- Forms the floor of a metal bore while cement is poured on it, then stays in as the closure.
- Bore: 26 x 54, corner radius 0.5, with a 90° V-groove 1 mm deep down the middle of each short side.
- Datum: the plate's inner face. A ceramic rod holder stands on it, with two open 3.5 mm holes 12.5 either side of the centre. Metal at up to 800 V lies 5 mm up those holes.
- A potting peg supports the outer face during the pour. The rim is sealed with a little cement beforehand.
- A rivet's washer begins 3.5 mm outside the datum.
- Temperature: 200 °C and more, for years.
- 4,000 needed a year.

Live metal faces this plate through open holes, so it must insulate, and at 200 °C common plastics are out. A fired ceramic plate could vary by 1%, half a millimetre over 54, which is a lot for a rim that must hold wet cement. Mica sheet insulates, stands the heat and cuts accurately on a steel-rule die.

The outline follows the bore with 0.2 mm of play at each side: 25.6 x 53.6, plus a pointed tab at each short side that fills the groove. Without the tabs, cement would run out through the grooves. The bead of cement round the rim closes the remaining gap.

The peg carries the pour, so 1 mm is thick enough, and it leaves 2.5 mm to the washer. There are no holes, so a plain die does it in one stroke.

The model, in OpenSCAD:

```openscad
// End plate.

$fn = 96;

CASE_W = 30;
CASE_H = 60;
CASE_WALL = 2;
CASE_FLOOR = 3;
CASE_R = 0.5;
GROOVE = 1;
BORE_W = CASE_W - 2 * CASE_WALL;
BORE_H = CASE_H - 2 * CASE_FLOOR;
PLATE_T = 1;  // mica, its rim luted with cement
PLATE_PLAY = 0.2;

// The hollow of the extrusion, with a keying groove in roof and floor.
module bore_section(play = 0) {
    w = BORE_W - 2 * play;
    h = BORE_H - 2 * play;

    offset(r = CASE_R)
        square([w - 2 * CASE_R, h - 2 * CASE_R], center = true);
    for (y = [-h / 2, h / 2])
        translate([0, y])
            circle(r = GROOVE, $fn = 4);
}

rotate([90, 0, 0])
    linear_extrude(height = PLATE_T)
        bore_section(PLATE_PLAY);
```
